Dust enters a floor robot through this part, which leads it from the ground into the bin. Datum: the middle of the chassis opening at the floor's underside, 9.5 mm above the ground; y forward, z up.

- The opening is 74.4 × 20.4 mm, with 6.2 mm corners, in a floor 3 mm thick.
- The bin's inlet, 66 × 12 mm, lies above it at z 5.5. A foam seal 3 mm thick goes between. A bead round the inlet, 1.2 to 2.4 mm outside its edge, presses into the foam.
- Screws of 2.2 mm enter the chassis at x ±44, y 3.
- A rubber lip hangs down at y −12.5.
- Rugs 5 mm thick must pass underneath.
- It meets grit and the odd knock; 50,000 are made a year.

The foam sets the top: its upper face belongs at z 5.5, so the part ends at z 2.5. There the rim round the 66 × 12 mm hole is 4 mm wide, which backs the foam all the way under the bead.

Toward the ground the passage flares by 24° to 70 × 16 mm. The mouth covers more floor than the inlet, and the air speeds up on its way in, so grit isn't dropped at the throat. The flare also frees the part from its mould.

A 2 mm flange below the floor overlaps the opening by about 2 mm all round. It reaches back to y −12, just short of the rubber lip, and its foot is 7.5 mm above the ground, which leaves 2.5 mm over a rug for the screw heads. Two ears carry it to the screws. The neck fits the opening with 0.2 mm a side.

ABS is tough enough for knocks, and a two-part mould does it without slides.

CAD program (FreeCAD, mm):

```python
"""Nozzle, where it sits in the robot: z = 0 is the ground, and the brief's datum lies at (0, -7, 9.5)."""

import math

import FreeCAD as App
import Part
from FreeCAD import Vector

WALL = 2
DRAFT = 1
SEAL_T = 3
SMALL, LARGE = 2.2, 2.9  # thread-forming screws
CLEAR = {SMALL: 2.5, LARGE: 3.2}
BELLY = 9.5
BIN_FOOT = 15
INLET_W = 66
INLET_Y = (-13, -1)
NOZZLE_TOP, NOZZLE_SCREW = BIN_FOOT - SEAL_T, (44, -4)


def both(*points):
    """The points on the right side, then their twins on the left."""
    return [(sign * p[0], *p[1:]) for sign in (1, -1) for p in points]


def line(x0, y0, x1, y1, z):
    return Part.LineSegment(Vector(x0, y0, z), Vector(x1, y1, z)).toShape()


def arc(x, y, z, radius, start, end):
    return Part.makeCircle(radius, Vector(x, y, z), Vector(0, 0, 1), start, end)


def rect(x0, x1, y0, y1, radius, z):
    r = radius
    return Part.Wire([
        line(x0 + r, y0, x1 - r, y0, z),
        arc(x1 - r, y0 + r, z, r, 270, 360),
        line(x1, y0 + r, x1, y1 - r, z),
        arc(x1 - r, y1 - r, z, r, 0, 90),
        line(x1 - r, y1, x0 + r, y1, z),
        arc(x0 + r, y1 - r, z, r, 90, 180),
        line(x0, y1 - r, x0, y0 + r, z),
        arc(x0 + r, y0 + r, z, r, 180, 270),
    ])


def slot(x, y, width, z):
    """A slot with its end centres at -x and x."""
    r = width / 2
    return Part.Wire([
        line(-x, y - r, x, y - r, z),
        arc(x, y, z, r, -90, 90),
        line(x, y + r, -x, y + r, z),
        arc(-x, y, z, r, 90, 270),
    ])


def inlet_plan(grow, z):
    return rect(-INLET_W / 2 - grow, INLET_W / 2 + grow, INLET_Y[0] - grow, INLET_Y[1] + grow, 2 + grow, z)


def prism(grow, z0, z1, angle):
    """The inlet plan at z0 drawn to z1; it narrows on the way by the draft angle."""
    inset = abs(z1 - z0) * math.tan(math.radians(angle))
    return Part.makeLoft([inlet_plan(grow, z0), inlet_plan(grow - inset, z1)], True, True)


NOZZLE_FOOT = BELLY - WALL


def nozzle_mouth():
    return prism(0, NOZZLE_TOP, NOZZLE_FOOT, -24)


plate = Part.Face(inlet_plan(6, NOZZLE_FOOT)).extrude(Vector(0, 0, WALL))
ears = Part.Face(slot(*NOZZLE_SCREW, 7.5, NOZZLE_FOOT)).extrude(Vector(0, 0, WALL))
collar = prism(4, BELLY, NOZZLE_TOP, DRAFT)
holes = [
    Part.makeCylinder(CLEAR[SMALL] / 2, WALL + 2, Vector(x, y, NOZZLE_FOOT - 1))
    for x, y in both(NOZZLE_SCREW)
]

nozzle = plate.fuse(ears).removeSplitter()
nozzle = nozzle.fuse(collar).removeSplitter()
nozzle = nozzle.cut(nozzle_mouth())
for hole in holes:
    nozzle = nozzle.cut(hole)

result = nozzle
Part.show(result)
```
